At the front end of a roller table, two boxes in line, 75 kg together, run up at 0.31 m/s and must stop; 20 tables are built a year for damp packing halls. The datum is the table sides' front end and lower edge. The sides' outer faces are 1340 mm apart and their top edges 117 mm up, with M6 threads in them 23 and 47 mm back, 70 mm up. The last roller, 50 mm in diameter, turns 30 mm back and 105 mm up. A stop bar of 25 mm square tube, 1280 mm long, is welded to this part with its front face 4 mm ahead of the datum and its top 160 mm up. A gripper comes down above, so nothing may stand higher than 170 mm.

The boxes arrive with 0.5 x 75 x 0.31² = 3.6 J, and the rollers keep pushing them. I want that force to go into the table sides along their length. It still has to pass round a fold at each end, but the bar stops only 30 mm short of the sides' outer faces, so its sideways lever on the folds is short. So the part is a wide U of 4 mm S235: a front strip with an ear folded back along each outer face, each held by two M6 screws in shear.

The upward lever is longer. The bar's middle is 147.5 mm up and the ears' middle 86.5 mm, so the push also twists the strip's ends, by 61 mm. At 500 N on one end, that makes 500 x 30 / (61 x 4² / 6) = 92 MPa of bending and 3 x 500 x 61 / (61 x 4²) = 94 MPa of shear, together 187 MPa against the 235 MPa of S235. An end therefore begins to yield at about 630 N. If one end took the whole blow, boxes and bar would have to give 2 x 3.6 / 0.63 = 11 mm to stay below that. I don't know that they do, so full boxes must be run against the first stop, to see whether its ends stay straight.

The front strip starts 4 mm ahead of the sides, which puts it 9 mm clear of the last roller. In the middle it runs only from 90 to 160 mm up, level on top with the welded bar. The bar does the stiffening, so a deeper sheet isn't needed. At the ends the strip comes down to 56 mm to meet the ears.

It is laser-cut, folded twice and zinc-plated after the bar is welded on.

The model, in CadQuery:

```python
"""End stop. The origin is at the front end of the table's sides, level with their lower edge."""

import cadquery as cq

CLEAR = {3: 3.4, 4: 4.5, 5: 5.5, 6: 6.6, 8: 9, 10: 11, 12: 13.5, 16: 16.5}
TABLE_Y = 670
TABLE_Z = (645, 762)
TABLE_T = 4
TABLE_FRONT = -35
END_STOP_Z, END_STOP_SCREWS = (735, 805), [(-58, 715), (-82, 715)]


def block(x0, x1, y0, y1, z0, z1):
    return cq.Workplane("XY").box(x1 - x0, y1 - y0, z1 - z0, centered=False).translate((x0, y0, z0))


t, low, ear_low, ear_high = TABLE_T, TABLE_Z[0], END_STOP_SCREWS[0][1] - 14, TABLE_Z[1]
ear, half = END_STOP_SCREWS[1][0] - 10 - TABLE_FRONT, TABLE_Y + t

outside = block(ear, 2 * t, -half, half, ear_low - low, ear_high - low).edges("|Z and >X").fillet(2 * t)
inside = block(ear, t, t - half, half - t, ear_low - low, ear_high - low).edges("|Z and >X").fillet(t)
screws = (
    cq.Workplane("XZ")
    .pushPoints([(x - TABLE_FRONT, z - low) for x, z in END_STOP_SCREWS])
    .circle(CLEAR[6] / 2)
    .extrude(half + t, both=True)
)

result = (
    outside.cut(inside)
    .union(block(t, 2 * t, 14 - half, half - 14, ear_high - low, END_STOP_Z[1] - low))
    .cut(block(t, 2 * t, 40 - half, half - 40, ear_low - low, END_STOP_Z[0] - low))
    .cut(screws)
)
```
